- The moving rod of an electric cylinder. It carries thrust from the piston to the rod end, and the ball screw runs inside it.
- Datum: its front end; distances run rearward.
- Guide: a PTFE-lined bush with a 20.02 mm bore, and a 20 mm wiper.
- Rod end: pilot 16.17 mm, 4 mm long, then M16 x 1 to 20 mm depth. Its 19.8 mm collar seats on the front end.
- Piston: 20 H7 pilot 6 mm long, then M20 x 1. A floor 17.5 mm inside the piston stops the rod at 158.5 mm.
- Screw: 12 mm, with a 14.4 mm plastic guide on its tip, which comes forward to 32 mm.
- Thrust 1,357 N peak, push and pull; no side load.
- Dusty air. 1,000 a year.

It needs a hard, smooth outside and a clear bore, so I start from precision C45 tube. Both ends are turned and threaded, then the outside is ground and hard chromed against dust and wear. It is ground to 19.94 mm; with chrome it runs with about 0.05 mm of play in the bush.

The bore is 14.5 mm, a sliding fit for the screw's tip guide. The front is opened only to 25 mm depth for the rod end's thread, so the guide never leaves the plain bore.

At the front pilot the wall is down to 1.9 mm, and at the rear run-out groove the outside is 18.6 mm. Both leave about 106 mm², so 1,357 N gives 13 MPa.

At the rear the ground diameter enters the piston's pilot and centres the rod. The 10 mm thread only pulls its square end onto the floor.

The part in FreeCAD (millimetres):

```python
"""Rod. Its ground diameter centres it in the piston, and the rear thread draws its end square onto the piston's floor."""

import FreeCAD as App
import Part
from FreeCAD import Vector

SPARE = 5  # travel left before each buffer
EDGE = 0.4  # broken edges
THREAD_START, FINE_EDGE = 0.7, 0.3  # chamfers of thread ends and of small holes
PLUG_THREAD = (16, 1)
PISTON_THREAD = (20, 1)
RELIEF_W = 2
BUFFER_T = 2
BARREL_L = 145
CAP_L = 29
BOSS_L = 20
BLOCK_L = 26
BLOCK_POCKET_AT = 7
ROD_D, ROD_PLAY = 20, 0.06  # f7 once chromed
ROD_OUT = 14  # shoulder ahead of the boss at home
ROD_BORE = 14.5
ROD_TAP, ROD_TAP_BORE = 22, 25
ROD_THREAD_L, ROD_RELIEF_D = 10, 18.6
COLLAR_L = 8
PLUG_PILOT_D = 16.2
PLUG_PILOT_L = 4
PLUG_SEAT_L = PLUG_PILOT_L + 1
PISTON_L = 27
NOSE_L = 23
SKIRT_L = 9
PISTON_TOTAL = NOSE_L + PISTON_L + SKIRT_L
FLOOR_T = 3
GAP_L = 2.5
ROD_SEAT_AT = NOSE_L - GAP_L - FLOOR_T
BLOCK_X = -BLOCK_L
BARREL_X = BLOCK_X - BARREL_L
CAP_X = BARREL_X - CAP_L
SHOULDER_X = CAP_X - BOSS_L - ROD_OUT
ROD_X = SHOULDER_X + COLLAR_L
REAR_BUFFER_X = BLOCK_X + BLOCK_POCKET_AT - BUFFER_T
PISTON_X = REAR_BUFFER_X - SPARE - PISTON_TOTAL
ROD_L = PISTON_X + ROD_SEAT_AT - ROD_X


def core(thread):
    """Tap drill of a thread."""
    return thread[0] - thread[1]


thread_at = ROD_L - ROD_THREAD_L
# half section as (diameter, z): up the bore, then down the outside
section = [
    (PLUG_PILOT_D + 2 * FINE_EDGE, 0),
    (PLUG_PILOT_D, FINE_EDGE),
    (PLUG_PILOT_D, PLUG_SEAT_L),
    (PLUG_THREAD[0], PLUG_SEAT_L),
    (PLUG_THREAD[0], ROD_TAP),
    (core(PLUG_THREAD), ROD_TAP),
    (core(PLUG_THREAD), ROD_TAP_BORE),
    (ROD_BORE, ROD_TAP_BORE),
    (ROD_BORE, ROD_L - EDGE),
    (ROD_BORE + 2 * EDGE, ROD_L),
    (PISTON_THREAD[0] - 2 * THREAD_START, ROD_L),
    (PISTON_THREAD[0], ROD_L - THREAD_START),
    (PISTON_THREAD[0], thread_at),
    (ROD_RELIEF_D, thread_at),
    (ROD_RELIEF_D, thread_at - RELIEF_W),
    (ROD_D - ROD_PLAY, thread_at - RELIEF_W),
    (ROD_D - ROD_PLAY, EDGE),
    (ROD_D - ROD_PLAY - 2 * EDGE, 0),
]
points = [Vector(d / 2, 0, z) for d, z in section]
profile = Part.Face(Part.makePolygon(points + points[:1]))
rod = profile.revolve(Vector(0, 0, 0), Vector(0, 0, 1), 360)

result = rod
Part.show(result)
```
